Cable plugs with pins of 1.32 to 1.37 mm push into this spring contact, which must hold the smallest with at least 0.56 N and carry 3 A. It screws onto a Kovar stud; with the contact's rear face as datum, the stud has a 90 degree cone from 2.4 mm across at -0.1 mm to 1.8 mm at +0.2, an undercut to 1.0, and an M1.8 x 0.35 thread to 3.2. A ceramic bore of 2.6 mm surrounds it up to 9.0, and its front must end between 10.4 and 11.3 and be 2.31 mm across at most with a pin in it. It is fitted and replaced from the front, with a key, at 0.03 N m. It sees 450 °C bakes with the plug out, and a push of 27 N when the plug goes in. Plan for 2,000 a year.

A spring that is baked at 450 °C rules out beryllium copper, which is aged near 320 °C. I take 17-4PH, aged at 480 °C, turned from bar and slit.

The 1.45 mm bore is drilled from behind and stops short of the front, leaving a 1.15 mm mouth. Only that land grips the pin, and no tine has to be bent to size. Two crossing slits leave four tines 6.8 mm long. The largest pin spreads each 0.11 mm; untapered, they would see 3 x 197,000 x 0.11 x 0.31/6.5² = 480 MPa, under half of yield. The taper from 2.45 to 2.05 mm lowers that, and keeps the part ahead of the ceramic to about 2.30 mm across when the largest pin spreads it, just inside the 2.31 allowed. I estimate 1.0 N of grip on the smallest pin, still to be tested.

The slits also take the cross key. At the rear, a 90 degree countersink sits on the stud's cone, so that widening in a bake offsets lengthening. The ceramic bore limits the outside to 2.45 mm, which leaves only 0.33 mm of wall beside the thread.

CAD program (build123d, mm):

```python
"""Socket."""

from math import radians, tan
from build123d import *

THREAD_D = 1.8
THREAD_PITCH = 0.35
SEAT_D = 2.2  # a 90 degree cone: the socket's widening in a bake offsets its lengthening, so it stays tight
SOCKET_TIP_D = 2.05
SOCKET_MOUTH_D = 1.15
SOCKET_SINK = 0.15
SOCKET_D, SOCKET_L, SOCKET_LAND, DRILL_POINT, TINE_L, TAPPED_L = 2.45, 11, 0.4, 140, 6.8, 3.8
SLIT_W = 0.4
SOCKET_BORE_D = THREAD_D - THREAD_PITCH
TINE_ROOT = SOCKET_L - TINE_L
UP = (Align.CENTER, Align.CENTER, Align.MIN)

with BuildPart() as socket:
    Cylinder(SOCKET_D / 2, TINE_ROOT, align=UP)
    with Locations((0, 0, TINE_ROOT)):
        Cone(SOCKET_D / 2, SOCKET_TIP_D / 2, TINE_L, align=UP)
    with BuildSketch(Plane.XZ):  # drilled from behind, so that only a land at the tines' tips meets the pin
        r, land = SOCKET_BORE_D / 2, SOCKET_L - SOCKET_LAND
        Polygon((0, 0), (r, 0), (r, land - (r - SOCKET_MOUTH_D / 2) / tan(radians(DRILL_POINT / 2))),
                (SOCKET_MOUTH_D / 2, land), (0, land), align=None)
    revolve(axis=Axis.Z, mode=Mode.SUBTRACT)
    with Locations(-Plane.XY):  # thread and seat
        CounterSinkHole(THREAD_D / 2, SEAT_D / 2, TAPPED_L, counter_sink_angle=90)
    with Locations((0, 0, SOCKET_L)):
        CounterSinkHole(SOCKET_MOUTH_D / 2, SOCKET_MOUTH_D / 2 + SOCKET_SINK, counter_sink_angle=90)
    with BuildSketch(Plane.XY.offset(TINE_ROOT)):  # two crossing slits leave four tines
        Rectangle(2 * SOCKET_D, SLIT_W)
        Rectangle(SLIT_W, 2 * SOCKET_D)
    extrude(amount=TINE_L, mode=Mode.SUBTRACT)

result = socket.part
```
